- Finger nut that draws a hose pump's pressure shoe shut. It is loosened five turns, and the bolt then swings out of the shoe.
- Bolt: M4, 50 mm from its pivot to its end. The shoe's face crosses it 22 mm from the pivot.
- The shoe has an open slot 4.4 mm wide for the bolt. Round it the face is flat for 3.1 mm below and 3.5 mm above the bolt's axis; below that it curves outward with a 6 mm radius.
- Fingers may tighten it to about 250 N.
- Wet gloves, dilute chemicals, opened at each hose change.
- 300 a year.

The slot takes away much of the seat, so the nut's end matters most. A nose 7.5 mm across bears on the lands beside the slot. They give at least 9 mm², so 250 N makes no more than 28 MPa. The wider grip, placed directly on the shoe, would climb its curved corner and sit askew.

Behind the 5 mm nose the body is 9.3 mm across and knurled for wet fingers. The whole nut is 16 mm long, enough to hold between thumb and finger.

It is turned from 6061 bar and tapped M4 right through, because the bolt's end stands 12 mm out behind it. A thread this long spreads the load well in aluminium. Anodising protects it from water and nearly neutral drips, but acid below about pH 4 and lye above about pH 9 dissolve it, so these must be rinsed off at once. Knurl, nose and thread are all made in one chucking before parting off.

CAD program (build123d, mm):

```python
"""Clamp nut: its nose bears on the shoe at z = 0. The knurl on the 9.3 mm grip is not drawn."""

import math
from build123d import *

EDGE = 0.3
CLAMP_NUT_L = 16
CLAMP_NUT = [(4, 0), (7.5, 0, EDGE), (7.5, 5), (9.3, 5, EDGE), (9.3, CLAMP_NUT_L, EDGE), (4, CLAMP_NUT_L)]
CUT = Mode.SUBTRACT
TOP = Plane.XY
FACE = Plane.XZ


def outline(points, radius=0, plane=TOP):
    """A polygon; a point's third number breaks that corner: a chamfer, or a radius if negative."""
    spots = [Vector(*p[:2]) for p in points]
    runs = []
    for before, here, after, p in zip(spots[-1:] + spots, spots, spots[1:] + spots[:1], points):
        size = p[2] if len(p) > 2 else -radius
        a, b = (before - here).normalized(), (after - here).normalized()
        half = math.acos(max(-1, min(1, a.dot(b)))) / 2
        reach = size if size >= 0 else -size / math.tan(half)
        crown = here + (a + b).normalized() * (-size / math.sin(half) + size) if size < 0 else None
        runs.append((here + a * reach, crown, here + b * reach))
    edges = []
    for (start, crown, end), (following, _, _) in zip(runs, runs[1:] + runs[:1]):
        if (end - start).length > 1e-6:
            edges.append(Edge.make_line(start, end) if crown is None else Edge.make_three_point_arc(start, crown, end))
        if (following - end).length > 1e-6:
            edges.append(Edge.make_line(end, following))
    face = Face(Wire(edges))
    return plane * (face if face.normal_at().Z > 0 else -face)


def half_section(profile):
    """The section of a round piece from its diameters and heights."""
    return outline([(p[0] / 2, *p[1:]) for p in profile], plane=FACE)


def drill(holes):
    """Threads at their major diameter; a blind hole ends in the drill's point, three pitches below a thread, and a flat floor lies two below."""
    for h in holes:
        core = h.d - h.pitch if h.kind == "tap" else h.d
        deep = h.depth + (2 if h.flat else 3) * h.pitch
        mouth = [(0, -1), (h.d, -1)]
        if h.sink:
            mouth = [(0, -1), (h.sink, -1), (h.sink, 0), (h.d, (h.sink - h.d) / 2)]
        if h.head:
            mouth = [(0, -1), (h.head[0], -1), h.head, (h.d, h.head[1])]
        step = [(core, h.depth), (core, deep)] if h.kind == "tap" else []
        end = [(h.d, h.depth), (0, h.depth)] if h.through else [(h.d, h.depth), *step, (0, deep if h.flat else deep + 0.3 * core)]
        add(Plane(origin=h.at, z_dir=h.way) * Solid.revolve(half_section(mouth + end), 360, Axis.Z), mode=CUT)


profile = CLAMP_NUT
holes = ()

with BuildPart() as piece:
    revolve(half_section(profile), Axis.Z)
    drill(holes)

result = piece.part
```
